A hollow robot joint needs a housing for its frameless motor, between gear and end cap. Heights are from the joint's middle; the gear is above.

- Toothed gear ring: 50 mm, underside at -18. It sits in a 50 H7 seat that runs on down to -19.5; this housing centres there and clamps the ring.
- The gear's 36 mm rotating parts end at -18, with a recess from 14.8 to 26 mm diameter, 1.5 mm deep.
- Front rotor bearing: 12 x 21 x 5, from -18 to -23. It must hold the rotor both ways against up to 20 N from the gear.
- Stator: 38 mm, iron from -24.5 to -30.5, windings 26 mm inside, 36 mm across and 3 mm longer at each end. Five thin leads leave sideways. The 24.2 mm rotor inside it begins at -25.
- End cap: at -35, with a 38 mm pilot. Six M3 screws on a 44 mm circle pass from cap to gear.

The joint is pushed in through a 55 mm opening, and every gram rides on the arm. We build six a year.

Bearing seat, stator bore and pilot must run true to each other, so I turn the housing from aluminium 6061 and mill it afterwards. At 52 mm across it passes the 55 mm opening.

A 49.99 mm pilot centres it in the gear's seat. The bearing lies between a 1 mm lip above and a retaining ring below, whose groove leaves 0.05 mm of play; that holds the rotor both ways. To make room for the lip, a 24 mm boss reaches 1 mm into the gear's recess. Round it the face is sunk 0.5 mm, so the gear runs free.

A ring-shaped recess takes the upper windings with 0.5 mm to spare, which leaves a 2.5 mm wall toward the gear.

The six 3.4 mm screw holes need metal outside the stator, but only there. Between them an 8 mm cutter takes the wall down to 2 mm over 13 mm of length, and leaves 7 mm lands. A 3 mm notch in the lower rim lets the leads out.

The part in build123d (millimetres):

```python
"""Small motor housing."""

import math
from collections import namedtuple
from build123d import *

Size = namedtuple("Size", "name seat waist collar body band spigot lap race ring spline spline_w gear_l cup wave_w boss boss_circle boss_screw boss_screws spline_circle stator air screws first spokes spoke window ratio rated peak speed")
SMALL = Size("Small", seat=58, waist=48, collar=64, body=66, band=24, spigot=61.5, lap=7, race=(30, 41), ring=44, spline=50, spline_w=4.5, gear_l=11, cup=36, wave_w=4, boss=23, boss_circle=17, boss_screw=3, boss_screws=4,
             spline_circle=44, stator=38, air=25, screws=4, first=45, spokes=0, spoke=2.5, window=5, ratio=110, rated=3.6, peak=7, speed=48)
GEAR_Z = -18
HOUSING_END = -19.5
BALL_OD = 21
BALL_W = 5
BALL_LIP = 18.5
FRONT_BALL_Z = -23
BALL_LIP_T = 1
RETAINER_D = 21.7
RETAINER_T = 0.5
RETAINER_PLAY = 0.05
RUNNING_GAP = 0.5
STACK_TOP = -24.5
MOTOR_WALL_Z = -21
BOSS_D = 24
MOTOR_END = -35
THROUGH_FIRST = 30
MOTOR_LEAD_ANGLE = 300
NOTCH = 3
sin, cos, tan = (lambda a, f=f: f(math.radians(a)) for f in (math.sin, math.cos, math.tan))


def polar(r, angle, z=0):
    return (r * cos(angle), r * sin(angle), z)


def ring_angles(count, first=0):
    return [first + 360 * k / count for k in range(count)]


def block(xs, ys, zs):
    return Solid.make_box(xs[1] - xs[0], ys[1] - ys[0], zs[1] - zs[0], Plane((xs[0], ys[0], zs[0])))


def eased(points):
    """Corners (diameter, z) of a turned contour; a third number chamfers that corner, and at either end the face beside it."""
    out = []
    for k, (d, z, *c) in enumerate(points):
        if not c:
            out.append((d, z))
            continue
        near = [points[j][:2] if 0 <= j < len(points) else (d - math.copysign(9, c[0]), z) for j in (k - 1, k + 1)]
        for nd, nz in near:
            run = math.hypot((nd - d) / 2, nz - z)
            out.append((round(d + (nd - d) * abs(c[0]) / run, 3), round(z + (nz - z) * abs(c[0]) / run, 3)))
    return out


def half_section(outside, inside=None):
    """The sketch of a turned piece. Both contours run from top to bottom; a bore's end chamfers are negative."""
    inside = inside or [(0, outside[0][1]), (0, outside[-1][1])]
    points = list(dict.fromkeys(eased(outside) + eased(inside)[::-1]))
    return Face(Wire.make_polygon([(d / 2, 0, z) for d, z in points]))


def turned(outside, inside=None):
    return Solid.revolve(half_section(outside, inside), 360, Axis.Z)


def washer(outer, inner, low, high):
    return turned([(outer, high), (outer, low)], [(inner, high), (inner, low)])


def arc_slot(radius, width, start, end, z=0):
    """What a cutter of that width leaves along an arc."""
    mid, cap = (start + end) / 2, lambda a, way: Vector(polar(radius, a, z)) + Vector(polar(width / 2, a + 90 * way))
    out, into = radius + width / 2, radius - width / 2
    return Face(Wire([Edge.make_three_point_arc(*(polar(out, a, z) for a in (start, mid, end))), Edge.make_three_point_arc(polar(out, end, z), cap(end, 1), polar(into, end, z)),
                      Edge.make_three_point_arc(*(polar(into, a, z) for a in (end, mid, start))), Edge.make_three_point_arc(polar(into, start, z), cap(start, -1), polar(out, start, z))]))


def arcs_between(angles, radius, cutter, land):
    """Arcs of a cutter that leave a land of that width at each angle."""
    gap = math.degrees(math.asin((cutter + land) / 2 / radius))
    return [(a + gap, a + 360 / len(angles) - gap) for a in angles]


THROUGH_ANGLES = ring_angles(6, THROUGH_FIRST)
PILOT_FIT = 0.01
BALL_SEAT = BALL_OD + PILOT_FIT


def post_cuts(angles, circle, cutter, land, z, height):
    """What is milled off a turned wall to leave a land at each angle."""
    return [Solid.extrude(arc_slot(circle / 2, cutter, *arc, z), (0, 0, height)) for arc in arcs_between(angles, circle / 2, cutter, land)]


RETAINER_GROOVE = (FRONT_BALL_Z - RETAINER_T - RETAINER_PLAY, FRONT_BALL_Z)
gear_room = lambda s: s.cup + 2


def motor_housing_contours(s):
    pilot, step, lip, (low, high) = s.spline - PILOT_FIT, HOUSING_END - 0.2, FRONT_BALL_Z + BALL_W, RETAINER_GROOVE
    return ([(BOSS_D, lip + BALL_LIP_T, 0.3), (BOSS_D, GEAR_Z), (pilot, GEAR_Z, 0.3), (pilot, step), (s.spline + 2, step), (s.spline + 2, MOTOR_END, 0.3)],
            [(BALL_LIP, lip + BALL_LIP_T), (BALL_LIP, lip), (BALL_SEAT, lip), (BALL_SEAT, high), (RETAINER_D, high), (RETAINER_D, low), (BALL_SEAT, low),
             (BALL_SEAT, STACK_TOP, 0.3), (s.stator, STACK_TOP), (s.stator, MOTOR_END, -0.3)])


FLUTE_CUTTER, FLUTE_LAND, FLUTE_L, STATOR_WALL = 8, 7, 13, 2  # the housing is milled thin between its screws
flute_circle = lambda s: s.stator + 2 * STATOR_WALL + FLUTE_CUTTER
s = SMALL

with BuildPart() as piece:
    revolve(half_section(*motor_housing_contours(s)), Axis.Z)
    add([washer(s.stator - 1, BOSS_D, STACK_TOP, MOTOR_WALL_Z), washer(gear_room(s), BOSS_D, GEAR_Z - RUNNING_GAP, GEAR_Z)], mode=Mode.SUBTRACT)
    add(post_cuts(THROUGH_ANGLES, flute_circle(s), FLUTE_CUTTER, FLUTE_LAND, MOTOR_END, FLUTE_L), mode=Mode.SUBTRACT)
    with PolarLocations(s.spline_circle / 2, 6, THROUGH_FIRST):
        Hole(1.7)
    add(Rot(0, 0, MOTOR_LEAD_ANGLE) * block((BOSS_D / 2, s.seat), (-NOTCH / 2, NOTCH / 2), (MOTOR_END, MOTOR_END + NOTCH)), mode=Mode.SUBTRACT)

result = piece.part
```
